Each lift crank of the mower swings through 52 degrees on a fixed 16 mm pin that projects inboard from a frame rail. Please design the hub that joins crank and pin.

From the rail's face: the crank is an 8 mm steel plate lying between 12 and 20 mm, and will get a hole to suit your hub. Two flanged dry bushes, 18 mm outside and 16 mm long under a 24 × 1 mm flange, go in from the two ends. Leave 1 mm of play to the rail. On some cranks a 28 mm tube runs inboard from the plate, its centre 48 mm from the pin.

The pivot carries about 900 N steadily and 2.7 kN in a jolt. Dirt and water get everywhere. 2,000 a year.

The bushes settle most of it. Two of 16 mm need 32 mm of seat, and the hub is 34 mm long so that their inner ends don't meet. The crank plate's middle lies 6 mm from the middle of the bush at the rail and 12 mm from the other's, so the first takes two thirds of the load. At 2.7 kN it sees 1,800 / (16 × 16) = 7.0 MPa, still light for a dry bush.

The outside is 30 mm. That supports the whole 24 mm flange and leaves a 6 mm wall round the 18 mm seat, while the nearby tube stays 19 mm away.

S235 bar is turned to a plain ring with 0.65 mm chamfers, of which the reamer leaves 0.5 mm in the bore to lead the bushes in. It welds readily to the crank plate. Welding pulls a bore out of round, so the seat is reamed afterwards, right through in one pass, which also keeps both bushes in line. A ring turned to the full 18 mm would leave the reamer nothing to cut, so the bore is turned to 17.7 mm, and reamed to 18 H7 once welded.

The model, in CadQuery:

```python
"""Crank hub, as turned for welding. Its inboard end stands on z = 0; the end at z = 34 lies 2 mm from the rail's face, behind the bush's flange and the play."""

import cadquery as cq

PIVOT_D = 16
CRANK_HUB_D = 30
CRANK_HUB_L = 34
BUSH_WALL = 1
LEAD_IN = 0.5
REAMING = 0.3  # left on the bore's diameter; reamed to 18 H7 once the hub is welded to its crank
bore = PIVOT_D + 2 * BUSH_WALL - REAMING
outside = CRANK_HUB_D
length = CRANK_HUB_L
edge = LEAD_IN + REAMING / 2  # the reamer leaves LEAD_IN in the bore

result = (
    cq.Workplane("XY")
    .circle(outside / 2)
    .circle(bore / 2)
    .extrude(length)
    .edges("%CIRCLE")
    .chamfer(edge)
)
```
